Twelve cylinders are pushed into a pipette head's frame from its front and back faces. One part, added from below, has to keep them there with their tip cones in line. Heights count from the cones' ends, x from the middle of the row.

- Cylinders: round shanks of 7.6 mm at 9 mm pitch, outermost at x = ±49.5 mm.
- Frame: PPS-GF40, growing about 20 ppm/K, with its underside at 22.5 mm. The end posts are 14 mm wide with outer faces at x = ±58.5 mm. Each has a recess 0.8 mm deep from 31.8 to 35 mm.
- Ejector rail: two springs press its floor up against this part with about 3 N. It must come to rest at 20 mm.
- Case hooks: they slide past the middle of each end, 6.6 mm wide, from x = ±59 mm outward.
- Room in plan: 121 × 18 mm.
- It must go on without tools.
- Autoclave at 121 °C for 20 minutes, without forcing the cones off pitch.
- Yearly need: 6,000.

This is a plate with twelve slots and four spring catches, injection moulded in PEI. PEI bears 121 °C steam and still bends enough for catches.

The slots are 7.7 mm wide front to back, so each shank has only 0.05 mm a side and the cones stay in line. Along the row they are 8.1 mm long, or 0.25 mm a side. PEI grows about 35 ppm/K more than the frame, and over 100 K at the last cone that is 35e-6 × 100 × 49.5 = 0.17 mm, which the slots absorb.

The plate is 2.5 mm thick because it fills the space from the frame's underside down to 20 mm, where the ejector rail stops.

Two catches at each end leave 7 mm between them for the case's hook. Each is 1.3 mm thick, with its barb 9.5 mm above the plate, and bends 0.6 mm to pass the post: 1.5 × 1.3 × 0.6 / 9.5² = 1.3% strain. Glass-filled PPS breaks at under 2%, too close for a catch. Windows under the barbs let the mould form them without slides.

The part in build123d (millimetres):

```python
"""Fixing strip. Holds the cones in line, in slots that let it grow in the autoclave; four catches hook into the frame's posts."""

from build123d import *

DRAFT = 0.6
CHANNELS, PITCH = 12, 9  # pitch 9, a row of a 96-well plate
SHANK_D = 7.6
SHELF_Z = 22.5
CHANNEL_AT = [((k - (CHANNELS - 1) / 2) * PITCH, 180 * (k % 2)) for k in range(CHANNELS)]
CHANNEL_PLACES = [Pos(x, 0) * Rot(0, 0, turn) for x, turn in CHANNEL_AT]
POST_OUT = 58.5
FRAME_Y = 7
STRIP_Z, CATCH_Z, BARB = 20, 32, 0.6
HOOK_W = 6
CUT = Mode.SUBTRACT


def slab(plane, outline, thickness, mode=Mode.ADD):
    """An outline extruded evenly to both sides of its plane."""
    with BuildSketch(plane) as section:
        Polygon(*outline, align=None)
    extrude(section.sketch, thickness / 2, both=True, mode=mode)


def blocks(places, size, start, end, mode=Mode.ADD, taper=DRAFT, plane=Plane.XY):
    """Rectangular ribs or pockets, of that size at start, that narrow toward end."""
    with BuildSketch(plane.offset(start)) as section:
        with Locations(*places):
            Rectangle(*size)
    extrude(section.sketch, end - start, taper=taper, mode=mode)


def pair(x, y=0):
    return [(-x, y), (x, y)]


BOTH_ENDS = (Plane.XZ, Plane.XZ.rotated((0, 0, 180)))

inner = POST_OUT + 0.1
with BuildPart() as strip:
    with BuildSketch(Plane.XY.offset(STRIP_Z)):
        Rectangle(2 * (inner + 1.3), 2 * FRAME_Y + 3)
        with Locations(*CHANNEL_PLACES):
            SlotOverall(SHANK_D + 0.5, SHANK_D + 0.1, mode=CUT)
        with Locations(*pair(inner + 1)):  # room for the case's hooks
            Rectangle(2, HOOK_W + 1, mode=CUT)
        with Locations(*pair(inner - 0.75)):  # windows under the barbs
            Rectangle(1.5, 2 * FRAME_Y - 1, mode=CUT)
    extrude(amount=SHELF_Z - STRIP_Z)
    for y in (-6, 6):
        blocks(pair(inner + 0.65, y), (1.3, 5), SHELF_Z, CATCH_Z + 2.5)
    for plane in BOTH_ENDS:
        for y in (-5, 5):
            slab(plane.offset(y), [(POST_OUT - BARB, CATCH_Z), (inner + 0.3, CATCH_Z), (inner + 0.3, CATCH_Z + 2.5), (POST_OUT - BARB, CATCH_Z + 0.7)], 2.6)

result = strip.part
```
